The last gear of a scooter's gearbox turns freely on the 10 mm rear axle and hands up to 6.3 N m to the driven wheel. Heights from the gearbox plate's back: a plate boss ends at 4.2 mm; a nylon pinion of 10 teeth, module 1.5, shift +0.4, 48 mm from the axle, spans 23 to 35 and must turn the gear at 5.4:1; the housing's 62 mm round mouth is at 63, and no finger may get in. The wheel's boss reaches in to 48 mm; its tip is a 39.2 mm round core with five 11.2 mm lobes on a 20 mm radius, widening 0.7 degrees a side toward the wheel. Three screws on a 15 mm radius, with 6.6 mm heads, fix the plate to the frame and are driven after the gearbox is closed. Quantity: 60,000 a year.

A 5.4:1 ratio from ten teeth gives 54 teeth of module 1.5, 10 mm wide, with a shift of -0.4 to match the pinion. Acetal suits the nylon pinion and moulds well in one piece with the coupling.

The wheel's lobed boss enters a socket of the same outline, with 0.3 mm of room at the mouth and 14 mm of engagement. Torque passes straight to the wheel, so the axle needs no key.

A round collar surrounds the socket and fills the housing's mouth to about 2 mm all round, too narrow for a finger. The hub is 43.5 mm long with a 10.25 mm bore. It reaches from the plate's boss to the wheel's boss and so locates the gear endways.

Three 7.4 mm holes through the web let the mounting screws and driver pass with the gearbox already closed.

The model, in FreeCAD:

```python
"""Output gear. z = 0 is the toothed rim's face toward the gearbox plate, 24.5 mm from the plate's back; +z points to the wheel."""

import math
import FreeCAD as App
import Part
from FreeCAD import Vector

HALF_TRACK = 160
THIN = 2.5
DRAFT = 1
AXLE = 10
RUNNING = 0.25
WELL = 7.4
SPOKES = 5
LOBE_RING, LOBE_R, COUPLER_END = 20, 6, 42  # drive coupling
LEFT_END = 70
STAGES = [(0.8, 10, 47, 0.3), (1, 10, 42, 0.4), (1.5, 10, 54, 0.4)]  # module, pinion, wheel, shift: 106.6 to 1
AIM_SLOW, BACKLASH = 30, 0.2  # the last pinion's direction to its wheel
GEAR_Z = (4.5, 15, 24.5)
GEAR_W = (7, 8, 10)
OUTPUT_HUB = HALF_TRACK - COUPLER_END - LEFT_END - GEAR_Z[2], GEAR_Z[0] - GEAR_Z[2]  # its ends, at the wheel and at the plate
DRUM = 63
DRUM_MOUTH = 31
AXIS = Vector(0, 0, 1)


def lean(height, draft=DRAFT):
    return abs(height) * math.tan(math.radians(draft))


def post(r, z0, z1, draft=0.7):
    """A round post, radius r at z0, that narrows toward z1."""
    (low, r_low), (high, r_high) = sorted([(z0, r), (z1, r - lean(z1 - z0, draft))])
    cone = Part.makeCone(r_low, r_high, high - low, Vector(0, 0, low))
    return cone.rotated(Vector(0, 0, 0), AXIS, 180)  # the seam at -x, where a lobe hides it


def spline(points):
    curve = Part.BSplineCurve()
    curve.interpolate(points)
    return curve.toShape()


def teeth(count, module, shift, aim, z, inset=0):
    """Involute teeth of 20 degrees, one of them pointing at aim."""
    pitch, angle = count * module / 2, math.radians(20)
    root, tip = pitch + (shift - 1.25) * module - inset, pitch + (shift + 0.9) * module - inset

    def half(r):
        roll = math.acos(min(pitch * math.cos(angle) / r, 1))
        thick = (math.pi / 2 + 2 * shift * math.tan(angle) - BACKLASH / 2) / count - inset / min(r, pitch * math.cos(angle))
        return math.degrees(thick + math.tan(angle) - angle - math.tan(roll) + roll)

    def flank(k, side):
        points = []
        for r in radii:
            a = math.radians(aim + 360 * k / count + side * half(r))
            points.append(Vector(r * math.cos(a), r * math.sin(a), z))
        return points

    radii = [root + (tip - root) * k / 4 for k in range(5)]
    edges = []
    for k in range(count):
        rise, fall = flank(k, -1), flank(k, 1)
        following = flank((k + 1) % count, -1)
        edges += [
            spline(rise),
            Part.LineSegment(rise[-1], fall[-1]).toShape(),
            spline(fall[::-1]),
            Part.LineSegment(fall[0], following[0]).toShape(),
        ]
    return Part.Wire(edges)


def gear_wheel(stage, hub_r):
    """A toothed rim, cored from below, with its web on top."""
    module, _, count, shift = STAGES[stage]
    wide = GEAR_W[stage]
    form = count, module, -shift, AIM_SLOW + 180 + 180 / count
    inset = lean(wide, 0.6) / 2
    rim = Part.makeLoft([teeth(*form, wide, -inset), teeth(*form, 0, inset)], True, True)
    core = post(module * (count / 2 - shift - 1.25) - THIN, 0, wide - THIN, DRAFT)
    return rim.cut(core).fuse(post(hub_r, wide, 0))


def lobes(grow, z0, z1):
    """The coupling's outline, grown by that much at z0 and narrowing toward z1."""
    lobe = post(LOBE_R + grow, z0, z1).translated(Vector(LOBE_RING, 0, 0))
    ring = [lobe.rotated(Vector(0, 0, 0), AXIS, (180 + 360 * k) / SPOKES) for k in range(SPOKES)]
    return post(LOBE_RING + grow, z0, z1).multiFuse(ring).removeSplitter()


wide, mouth = GEAR_W[2], DRUM - 1 - GEAR_Z[2]

gear = gear_wheel(2, 8.4)
gear = gear.fuse(post(DRUM_MOUTH - 1.7, wide, mouth))  # round collar that keeps fingers and coarse grit out of the housing
gear = gear.cut(post(DRUM_MOUTH - 4, mouth, wide))
gear = gear.fuse(lobes(THIN + 0.3, wide, mouth))
gear = gear.cut(lobes(0.05, mouth, wide))
gear = gear.fuse(post(8.4, wide, OUTPUT_HUB[0]))
gear = gear.fuse(post(8.3, 0, OUTPUT_HUB[1]))
gear = gear.cut(Part.makeCylinder((AXLE + RUNNING) / 2, 2 * DRUM, Vector(0, 0, -DRUM)))

# way for the screws that hold the gearbox
for k in range(3):
    a = math.radians(30 + 120 * k)
    gear = gear.cut(Part.makeCylinder(WELL / 2, wide + 1, Vector(15 * math.cos(a), 15 * math.sin(a), 0)))

result = gear.removeSplitter()
Part.show(result)
```
